We need the underside of a toy tank's camera head, which a parallelogram lifts. Datum: the ground, midway between the axles; y to the tail, z up.

Two 2 mm steel pins lie across it and turn in it by 36 degrees. The arm's is 26 mm long at y = -6.9, z = 42.8. The link's is 16 mm long at y = -2.9, z = 48.8. Both are laid in from above, and the cap keeps them down. Arm and link swing out to the rear, within 10.4 mm of width.

Lowered, the head rests on two 3 mm pads at x = ±15, y = 0, z = 42, and may take 50 N. A groove of 2.6 mm radius in the deck, 29.6 mm long, leaves room round the arm's pin. Behind is a 38 degree slope through y = 10.5, z = 41.6, not to be touched.

The housing stands on the rim at z = 46. The cap's 3.6 mm bosses end at x = ±13.3, y = 3, z = 48, for 1.7 mm screws from below. Three leads, two 0.5 mm wires wide, need strain relief. Yearly: 100,000.

Both pins drop in from above, so every seat can be an open notch and the piece can be moulded in ABS with a straight pull. The notches are 2.06 mm wide, which leaves 0.06 mm of play.

The arm's pin lies in a round trough, 4.6 mm across, that dips into the deck's groove. The link's pin lies on two saddles. Between them a slot 10.8 mm wide, which widens toward its open rear end, gives the arm 0.2 mm on each side. The slot splits the floor's back half, so ribs tie saddles, trough and screw bosses together.

The floor is 1.3 mm thick and flat over the pads, where 25 N on 3 mm makes 3.5 MPa. Its back wall leans with the slope and stays 0.4 mm off it.

Each screw has a well from below. A shallow socket on top takes the cap's boss and locates it. Three ribs rise 1.2 mm past the rim to centre the housing. Forks ahead of the hinge place the leads, and a drop of hot-melt glue fixes each lead in its fork before the cap goes on. The forks alone don't grip: their gaps narrow from 1.06 mm at the tips to 0.98 mm at the floor, which squeezes a lead 1 mm wide by 0.02 mm at most, less than the wires' own scatter. Gaps of 0.9 mm wouldn't surely hold either, as one wire can ride up 0.3 mm over the other and both lie loose.

The part in CadQuery (millimetres):

```python
"""Head floor."""

import math
import cadquery as cq

WALL, THIN, RIB = 1.5, 1.3, 1.1
DRAFT = 0.7
ROOT_R = 0.4
LEAN = math.tan(math.radians(1))
SMALL_CLEAR = 2
SMALL_BOSS = 3.6
WELL_Z = 41.6
GROOVE_R, GROOVE_HALF = 2.6, 14.8
TURRET = [((0, -28.7, 46), (0, -20.7, 60)), ((8.4, -26.7, 46), (7.1, -19.4, 59.7)), ((15.5, -20.6, 46), (13, -14.7, 59)), ((19.9, -11, 46), (17.1, -6.5, 57.5)),
          ((21.4, 1, 46), (19, 3, 55.5)), ((21.7, 13, 42), (19.1, 14, 53)), ((19.5, 25, 41), (17.6, 25, 50)), ((15.7, 36, 39), (14.6, 36, 44.5)),
          ((10.6, 46, 36), (10, 45.7, 39)), ((4.8, 54.4, 32), (4.7, 54, 34)), ((0, 56.8, 31), (0, 56.4, 33))]
ROOF_LINE = [(-36, 60.6), (-22, 60.9), (-8, 60.4), (6, 58.8), (24, 54.1), (38, 46.8), (48, 40), (57, 32.6), (66, 23)]
ROOF_CROWN = 2.2
RAMP_Y = 10.5
RAMP_ANGLE = 38
RAMP_GAP = 0.4
HEAD_Z, HEAD_SEAM_Z, BAND_WALL = 42, 46, 1.4
HEAD_SCREW = (13.3, 3)
HEAD_SCREW_Z = 48
LAMP_FORK, CAMERA_FORK, FORK_GAP = (12, -15), (2, -15), 1  # for the head's leads
ARM_PIVOT = (25.5, 36.5)
ARM_LENGTH = 33
ARM_REST = 11
LINK_OFFSET = (4, 6)
ARM_HALF = 5.2
HUB_HALF = 5.8
PIVOT_PIN = 2
PIVOT_PLAY = 0.06
HEAD_PIN_LENGTH = 26


def toward(start, length, angle):
    return start[0] + length * math.cos(math.radians(angle)), start[1] + length * math.sin(math.radians(angle))


HEAD_PIVOT = toward(ARM_PIVOT, ARM_LENGTH, 180 - ARM_REST)
LINK_TIP = (HEAD_PIVOT[0] + LINK_OFFSET[0], HEAD_PIVOT[1] + LINK_OFFSET[1])


def block(x, y, z):
    """A box between pairs of limits."""
    size = [abs(b - a) for a, b in (x, y, z)]
    return cq.Workplane("XY", origin=(min(x), min(y), min(z))).box(*size, centered=False)


def rod(start, end, d, end_d=None):
    """A cylinder or cone from start to end."""
    start = cq.Vector(*start)
    way = cq.Vector(*end) - start
    if end_d:
        solid = cq.Solid.makeCone(d / 2, end_d / 2, way.Length, start, way)
    else:
        solid = cq.Solid.makeCylinder(d / 2, way.Length, start, way)
    return cq.Workplane(obj=solid)


def peg(tip, root, d):
    """A drafted round, d across at its tip."""
    return rod(tip, root, d, d + 2 * math.dist(tip, root) * math.tan(math.radians(DRAFT)))


def post(at, tip, root, d):
    """An upright drafted round at (x, y)."""
    return peg((*at, tip), (*at, root), d)


def fin(x, y, tip, root, draft=DRAFT):
    """An upright drafted rib between pairs of limits, which hold at its tip."""
    (x0, x1), (y0, y1), more = sorted(x), sorted(y), abs(tip - root) * math.tan(math.radians(draft))
    return (
        cq.Workplane("XY", origin=((x0 + x1) / 2, (y0 + y1) / 2, tip))
        .rect(x1 - x0, y1 - y0)
        .workplane(offset=root - tip)
        .rect(x1 - x0 + 2 * more, y1 - y0 + 2 * more)
        .loft(ruled=True)
    )


def notch(at, x, width, top):
    """A U-shaped seat for a pin along x at (y, z), open upward."""
    (y, z), r = at, width / 2
    flare = r + (top - z) * LEAN
    return (
        cq.Workplane("YZ", origin=(x[0], 0, 0))
        .moveTo(y - r, z)
        .lineTo(y - flare, top)
        .lineTo(y + flare, top)
        .lineTo(y + r, z)
        .threePointArc((y, z - r), (y - r, z))
        .close()
        .extrude(x[1] - x[0])
    )


def roots(part, z):
    """The edges round the ribs and bosses that stand free on a floor at that height."""
    floors = [face for face in part.faces("|Z").vals() if abs(face.Center().z - z) < 0.001]
    return [edge for face in floors for wire in face.innerWires() for edge in wire.Edges()]


def both(*places):
    """Places on the left, and their mirror images on the right."""
    return [(side * x, *rest) for x, *rest in places for side in (1, -1)]


def curve(points, steps=None, closed=False):
    return cq.Edge.makeSpline([cq.Vector(p) for p in points], periodic=closed, parameters=steps)


def lengths(points):
    run = [0]
    for a, b in zip(points, points[1:]):
        run.append(run[-1] + math.dist(a, b))
    return run


def turret_ring(z, inset=0.0, level=None):
    """The turret's outline at height z, laid at that level."""
    points = [cq.Vector(foot) + (cq.Vector(edge) - cq.Vector(foot)) * ((z - foot[2]) / (edge[2] - foot[2])) for foot, edge in TURRET]
    points += [cq.Vector(-p.x, p.y, p.z) for p in points[-2:0:-1]]
    inward = [cq.Vector(0, 0, 1).cross(points[(k + 1) % len(points)] - points[k - 1]).normalized() for k in range(len(points))]
    points = [p + way * inset + cq.Vector(0, 0, (level or z) - z) for p, way in zip(points, inward)]
    start = len(TURRET) - 1
    return cq.Wire.assembleEdges([curve(points[start:] + points[:start], list(range(len(points) + 1)), True)])


def turret(inset=0.0):
    """The leaning wall round the head and the fairing."""
    return cq.Workplane(obj=cq.Solid.makeLoft([turret_ring(z, inset) for z in (27, 63)], True))


def roof(drop=0.0):
    """All that lies under the turret's domed top."""
    sections = []
    for x in (-32, 0, 32):
        points = [cq.Vector(x, y, z - drop - ROOF_CROWN * (x / 19) ** 2) for y, z in ROOF_LINE]
        base = cq.Wire.makePolygon([points[-1], cq.Vector(x, points[-1].y, 10), cq.Vector(x, points[0].y, 10), points[0]])
        sections.append(cq.Wire.assembleEdges([curve(points, lengths(ROOF_LINE)), *base.Edges()]))
    return cq.Workplane(obj=cq.Solid.makeLoft(sections))


def behind_ramp(gap=0.0):
    """All that lies behind and under the sloping joint."""
    return block((-60, 60), (-90, 90), (-70, -gap)).rotate((0, 0, 0), (1, 0, 0), RAMP_ANGLE).translate((0, RAMP_Y, WELL_Z))


def head_pan(inset=0.0):
    """The head's underside, tucked in below its widest line."""
    rings = [(3 + 0.5 * inset, HEAD_Z + inset), (0.6 + inset, HEAD_Z + 1.7 + 0.5 * inset), (inset, HEAD_SEAM_Z + 0.1 * inset)]
    pan = cq.Solid.makeLoft([turret_ring(HEAD_SEAM_Z, tuck, z) for tuck, z in rings], True)
    return cq.Workplane(obj=pan).cut(behind_ramp(-RAMP_GAP - inset))


root = HEAD_Z + THIN - 0.2
floor = head_pan().cut(head_pan(THIN))
back = behind_ramp(-RAMP_GAP - THIN).cut(behind_ramp(-RAMP_GAP)).intersect(block((-30, 30), (0, 40), (HEAD_SEAM_Z - 0.5, 60)))
floor = floor.union(back.intersect(turret(BAND_WALL + 0.1)).intersect(roof(WALL + 0.1)))

# Ribs that centre the housing
for x, y in [((-0.5, 0.5), (-30, -24))] + [((side * 17, side * 23), (-3, -2)) for side in (1, -1)]:
    rib = fin(x, y, HEAD_SEAM_Z + 1.2, root)
    floor = floor.union(rib.intersect(head_pan(THIN / 2)))
    floor = floor.union(rib.intersect(turret(BAND_WALL + 0.1)).intersect(block((-30, 30), (-40, 40), (HEAD_SEAM_Z - 0.5, 60))))

# A trough for the arm's pin, saddles for the link's, and the slot that both swing in
trough = rod((0.3 - GROOVE_HALF, *HEAD_PIVOT), (GROOVE_HALF - 0.3, *HEAD_PIVOT), 2 * GROOVE_R - 0.6)
floor = floor.union(trough.intersect(block((-20, 20), (-20, 0), (30, root))))
pin_end = HEAD_PIN_LENGTH / 2 + 0.3
for side in (1, -1):
    floor = floor.union(fin((side * (ARM_HALF + 0.3), side * (ARM_HALF + 2.3)), (LINK_TIP[0] - 2.7, LINK_TIP[0] + 3), LINK_TIP[1] + 0.9, root))
    # Ribs from the pins' seats to the screw's boss
    floor = floor.union(fin((side * (ARM_HALF + 0.5), side * (ARM_HALF + 0.5 + RIB)), (LINK_TIP[0], 8), HEAD_SEAM_Z - 0.6, root))
    floor = floor.union(fin((side * (pin_end + 0.2), side * (pin_end + 0.2 + RIB)), (-11, 9), HEAD_SCREW_Z - 0.5, root))
    floor = floor.union(fin((side * (ARM_HALF + 1), side * HEAD_SCREW[0]), (HEAD_SCREW[1] - RIB / 2, HEAD_SCREW[1] + RIB / 2), HEAD_SEAM_Z - 0.8, root))
for at in both(HEAD_SCREW):
    floor = floor.union(post(at, HEAD_SCREW_Z + 0.8, root, 5.8))
for x, y in [*both(LAMP_FORK), CAMERA_FORK]:  # forks that place the leads; glued in, these can't pull on the lamps and the camera
    for side in (1, -1):
        floor = floor.union(fin((x + side * (FORK_GAP / 2 + 0.03), x + side * (FORK_GAP / 2 + 1)), (y - 1, y + 1), HEAD_SEAM_Z + 0.4, root))
floor = floor.newObject(roots(floor, HEAD_Z + THIN)).fillet(ROOT_R)

floor = (
    floor.cut(notch(HEAD_PIVOT, (-pin_end, pin_end), PIVOT_PIN + PIVOT_PLAY, 45))
    .cut(notch(LINK_TIP, (-9, 9), PIVOT_PIN + PIVOT_PLAY, 52))
    .cut(block((-ARM_HALF - 0.2, ARM_HALF + 0.2), (HEAD_PIVOT[0] - 2.7, 40), (30, 60)))
    .cut(block((-HUB_HALF - 0.3, HUB_HALF + 0.3), (14, 40), (30, 60)))
)
for at in both(HEAD_SCREW):
    floor = (
        floor.cut(post(at, HEAD_SCREW_Z - THIN, 40, 3.6))
        .cut(rod((*at, 40), (*at, 52), SMALL_CLEAR))
        .cut(rod((*at, HEAD_SCREW_Z), (*at, HEAD_SCREW_Z + 1), SMALL_BOSS + 0.15, SMALL_BOSS + 0.5))
    )

result = floor
```
